- Drives three racks spaced 120 degrees apart round a gearhead shaft, in a gripper made 3,000 times a year.
- Datum: top of the gearhead bearing's inner ring, on the shaft axis, z up.
- Shaft: 5 mm, with a flat leaving 4.5 mm from z = 0.5 up; ends at z = 7.7. The inner ring is 7.1 mm across, and the outer ring beside it stands still.
- Racks: module 0.5, 20 degrees, pitch lines 7.5 mm from the axis, from z = 4 to 8. They are lowered over the pinion from above.
- A plate surrounds the shaft up to z = 3.5, with a 14 mm hole and a channel for a driver at z = 2.4.
- Timing: the shaft's flat and the channel face one rack squarely. Each rack comes down with a tooth gap at its nearest point to the axis, so a tooth must stand in line with the flat.
- A roof lies at z = 8.5.
- Torque 0.29 N m rated, 0.58 peak, both ways, through 76 degrees. It must come off for service.

Module 0.5 at a 7.5 mm pitch radius means 30 teeth, 16 mm over the tips. That is too large for the plate's hole, so the teeth sit above the plate and an 11 mm hub reaches down into it.

The piece is turned from 16MnCr5, then broached and hobbed. The teeth are case hardened and the bore is ground. Only the lower 4.5 mm of bore is round and ground, and it alone centres the pinion. The flatted part above cannot be ground after hardening, so it stands 0.05 mm clear of the shaft. An M2.5 set screw on the shaft's flat takes up that play.

A 7 mm nose, 0.3 mm high, stands on the bearing's inner ring and keeps the hub off the outer one. The upper tooth ends are chamfered and pointed, so that the racks slide in from above.

CAD program (CadQuery, mm):

```python
"""Pinion. Centred by its round bore, driven by the flat above it, and held without play by a set screw on the shaft's flat."""

import math
import cadquery as cq

EDGE = 0.3  # broken edges and lead-ins
MODULE, PINION_TEETH, PRESSURE_ANGLE, BACKLASH = 0.5, 30, 20, 0.05  # backlash on each of the two
PINION_FACE, PINION_HUB_D, PINION_HUB_L, PINION_ROUND, PINION_BLEND = 4, 11, 4, 4.5, 0.3
PINION_NOSE_D, PINION_NOSE_L = 7, 0.3  # stands on the inner ring of the gearhead's bearing
PINION_RELIEF = 0.05  # the flatted part of the bore is not ground after hardening, and stands clear of the shaft
SET_SCREW = 2.5
SET_SCREW_LEVEL = 2.4
POINT_W = 1.25  # the gaps open to this width where the teeth enter each other
SHAFT_D = 5
SHAFT_FLAT = 4.5
PITCH_R = MODULE * PINION_TEETH / 2
PINION_H = PINION_HUB_L + PINION_FACE


def polar(radius, angle):
    return radius * math.cos(math.radians(angle)), radius * math.sin(math.radians(angle))


def pointing():
    """The room of a 90 degree notch that opens one tooth gap at z = 0: it goes down from there, +x toward the tips, the pitch line on x = 0."""
    half = POINT_W / 2
    end = cq.Solid.makeCone(0, half, half, pnt=cq.Vector(-MODULE, 0, -half))
    return (
        cq.Workplane("YZ")
        .workplane(offset=-MODULE)
        .polyline([(-half, 0), (0, -half), (half, 0)])
        .close()
        .extrude(3 * MODULE)
        .union(cq.Workplane(obj=end))
    )


def involute(plane, module, count, backlash, addendum=1.0, dedendum=1.25):
    """The section of a spur gear, one tooth on +x."""
    pitch = module * count / 2
    base, tip, root = pitch * math.cos(math.radians(PRESSURE_ANGLE)), pitch + addendum * module, pitch - dedendum * module
    roll = lambda r: math.sqrt(max((r / base) ** 2 - 1, 0))
    unwound = lambda r: roll(r) - math.atan(roll(r))
    half = lambda r: math.degrees((math.pi * module / 2 - backlash) / (2 * pitch) + unwound(pitch) - unwound(r))
    foot, step = max(base, root), 360 / count
    section = plane.moveTo(*polar(root, -half(root)))
    for a in (k * step for k in range(count)):
        if root < base:
            section = section.lineTo(*polar(base, a - half(base)))
        section = (
            section.threePointArc(polar(pitch, a - half(pitch)), polar(tip, a - half(tip)))
            .threePointArc(polar(tip, a), polar(tip, a + half(tip)))
            .threePointArc(polar(pitch, a + half(pitch)), polar(foot, a + half(foot)))
        )
        if root < base:
            section = section.lineTo(*polar(root, a + half(base)))
        section = section.threePointArc(polar(root, a + step / 2), polar(root, a + step - half(root)))
    return section.close()


hub = (
    cq.Workplane("XY")
    .workplane(offset=PINION_NOSE_L)
    .circle(PINION_HUB_D / 2)
    .extrude(PINION_HUB_L - PINION_NOSE_L)
    .faces("<Z")
    .edges()
    .chamfer(EDGE)
)
gear = involute(
    cq.Workplane("XY").workplane(offset=PINION_HUB_L), MODULE, PINION_TEETH, BACKLASH
).extrude(PINION_FACE)
nose = cq.Workplane("XY").circle(PINION_NOSE_D / 2).extrude(PINION_NOSE_L)
pinion = (
    hub.union(gear)
    .edges(cq.selectors.NearestToPointSelector((0, 0, PINION_HUB_L)))
    .fillet(PINION_BLEND)
    .union(nose)
)

# the upper ends of the teeth are chamfered and pointed to enter the racks
tip = PITCH_R + MODULE
tips = (
    cq.Workplane("XZ")
    .polyline([(tip - MODULE, PINION_H), (tip + MODULE, PINION_H - 2 * MODULE), (tip + MODULE, PINION_H)])
    .close()
    .revolve(360, (0, 0, 0), (0, 1, 0))
)
notch = pointing().val()
notches = (
    cq.Workplane("XY")
    .workplane(offset=PINION_H)
    .polarArray(PITCH_R, 180 / PINION_TEETH, 360, PINION_TEETH)
    .eachpoint(lambda loc: notch.moved(loc), True)
)
pinion = pinion.cut(tips).cut(notches)

# the bore: flatted above, round below
flatted_r = SHAFT_D / 2 + PINION_RELIEF
flat = SHAFT_FLAT - SHAFT_D / 2 + PINION_RELIEF
flat_half = math.sqrt(flatted_r**2 - flat**2)
flatted = (
    cq.Workplane("XY")
    .workplane(offset=PINION_ROUND)
    .moveTo(flat, -flat_half)
    .lineTo(flat, flat_half)
    .threePointArc((-flatted_r, 0), (flat, -flat_half))
    .close()
    .extrude(PINION_H - PINION_ROUND)
)
bore = cq.Workplane("XY").circle(SHAFT_D / 2).extrude(PINION_ROUND)
pinion = (
    pinion.cut(flatted)
    .cut(bore)
    .faces("<Z")
    .edges(cq.selectors.RadiusNthSelector(0))
    .chamfer(EDGE)
)

set_screw = cq.Workplane("YZ").center(0, SET_SCREW_LEVEL).circle(SET_SCREW / 2).extrude(PINION_HUB_D)

result = pinion.cut(set_screw)
```
